Design the beam that carries the wheels inside the left rubber track of an underwater crawler; 60 a year. Measure forward from the drive axle, up from the floor, sideways from the track's middle.

- Two cross tubes, 76.2 wide and 50.8 high, are welded on 85 inboard, at 280 and 580, height 130.
- Rollers 124 wide, on M10 end bolts: 200, 360, 520 and 680, height 69.
- The idler's fork slides inside. Its M10 bolts stand at 678 and 732, height 137, and travel 20 forward and 40 back. The idler, radius 120 and 76 wide, has its axle at 900, height 145.
- A 24 mm spanner must reach the tension screw at about 540, height 137, from outside.
- An outer bearing plate takes three M10 bolts at 160, 200 and 240, height 129, 85 outboard.
- Sprocket tips reach 128 from the drive axle. The belt's inner faces lie at heights 25 and 265.

One roller may carry 2.6 kN; the track pulls 5.5 kN. Silt and water surround it.

The wheels need a support on both sides and a clear way in from below, so the beam is a channel, open downward. It is laser-cut from 6.35 mm S235 and bent twice, 170 mm wide and 628 mm long. All holes are cut flat.

The flanges end at height 100, with lobes down to 48 round the roller bolts. The inner flange stays 124 mm deep along all four rollers. With 2.6 kN on the front roller, 100 mm ahead of the nearer tube, it alone sees 260 N m / 16.3 cm³ = 16 MPa.

Slots 11 mm wide let the fork bolts travel the full 60 mm. An 87 mm window through the outer flange and part of the top gives the spanner its swing; the outer flange runs on 44 mm deep beneath it. A notch 84 wide and 35 deep in the top's front edge clears the idler when it is drawn in. The rear end stops 142 mm from the drive axle, 14 mm clear of the sprocket's teeth.

CAD program (CadQuery, mm):

```python
"""Track beam left. The outer flange has a window at the tension screw, and is deeper under it; the inner one is deep along all rollers.
x points outboard from the track's middle, y to the rear with the drive axle at y = 1350, and z up from the floor."""

import cadquery as cq

T6 = 6.35
TRACK_PITCH = 60
TRACK_LINKS = 43
BELT_T = 13
TREAD_T = 12
WHEEL_R, SPROCKET_TEETH = 120, 13
AXLE_Z = WHEEL_R + BELT_T + TREAD_T
IDLER_Y, WHEELBASE = 450, (TRACK_LINKS - SPROCKET_TEETH) * TRACK_PITCH / 2
DRIVE_Y = IDLER_Y + WHEELBASE
BEAM_W, BEAM_Y, BEAM_Z = 170, (580, DRIVE_Y - 142), (100, 172)
ROLLER_D = 88
ROLLER_YS = [670 + 160 * k for k in range(4)]
ROLLER_Z = AXLE_Z - WHEEL_R + ROLLER_D / 2
FORK_BOLTS = (618, 672)
FORK_BOLT_Z = 137
TENSION_TRAVEL = (20, 40)
IDLER_NOTCH, WINDOW_Y, WINDOW_CORNER = (84, 35), (773, 860), (35, 92)  # room for the idler drawn in; the window gives a 24 mm spanner 45 degrees of swing
OUTER_BOLTS = [(-160 - 40 * k, -16) for k in range(3)]  # from the drive axle


def channel_block(width, top, radius):
    """A block as long as the beam, from z = 40 to top, with its upper long edges rounded."""
    return (
        cq.Workplane("XY", origin=(0, BEAM_Y[0], 40))
        .box(width, BEAM_Y[1] - BEAM_Y[0], top - 40, centered=(True, False, False))
        .edges("|Y and >Z")
        .fillet(radius)
    )


low = ROLLER_Z - 21
first, final = FORK_BOLTS[0] - TENSION_TRAVEL[0], FORK_BOLTS[1] + TENSION_TRAVEL[1]

beam = channel_block(BEAM_W, BEAM_Z[1], 8 + T6).cut(channel_block(BEAM_W - 2 * T6, BEAM_Z[1] - T6, 8))

for s, spans in ((1, [(ROLLER_YS[0], ROLLER_YS[2]), (ROLLER_YS[3], ROLLER_YS[3])]), (-1, [(ROLLER_YS[0], ROLLER_YS[3])])):
    # the flange has lobes for the rollers
    lobes = [c for a, b in spans for c in ((a - 38, BEAM_Z[0]), (a - 22, low), (b + 22, low), (b + 38, BEAM_Z[0]))]
    below = (
        cq.Workplane("YZ")
        .polyline([(BEAM_Y[0] - 1, BEAM_Z[0]), *lobes, (BEAM_Y[1] + 1, BEAM_Z[0]), (BEAM_Y[1] + 1, 0), (BEAM_Y[0] - 1, 0)])
        .close()
        .extrude(s * BEAM_W)
        .edges("|X")
        .edges(cq.selectors.BoxSelector((-BEAM_W, BEAM_Y[0], 1), (BEAM_W, BEAM_Y[1], BEAM_Z[0] + 1)))
        .fillet(8)
    )
    beam = beam.cut(below)

roller_holes = (
    cq.Workplane("YZ")
    .pushPoints([(y, ROLLER_Z) for y in ROLLER_YS])
    .circle(5.5)
    .extrude(BEAM_W, both=True)
)
fork_slots = (
    cq.Workplane("YZ")
    .center((first + final) / 2, FORK_BOLT_Z)
    .slot2D(final - first + 11, 11)
    .extrude(BEAM_W, both=True)
)
window = (
    cq.Workplane("XY", origin=(WINDOW_CORNER[0] + BEAM_W / 2, sum(WINDOW_Y) / 2, WINDOW_CORNER[1]))
    .rect(BEAM_W, WINDOW_Y[1] - WINDOW_Y[0])
    .extrude(BEAM_Z[1])
    .edges("|Z")
    .fillet(8)
)
notch = (
    cq.Workplane("XY", origin=(0, BEAM_Y[0], WINDOW_CORNER[1]))
    .rect(IDLER_NOTCH[0], 2 * IDLER_NOTCH[1])
    .extrude(BEAM_Z[1])
    .edges("|Z")
    .fillet(4)
)
outer_holes = (
    cq.Workplane("YZ")
    .pushPoints([(DRIVE_Y + y, AXLE_Z + z) for y, z in OUTER_BOLTS])
    .circle(11 / 2)
    .extrude(BEAM_W)
)

result = beam.cut(roller_holes).cut(fork_slots).cut(window).cut(notch).cut(outer_holes)
```
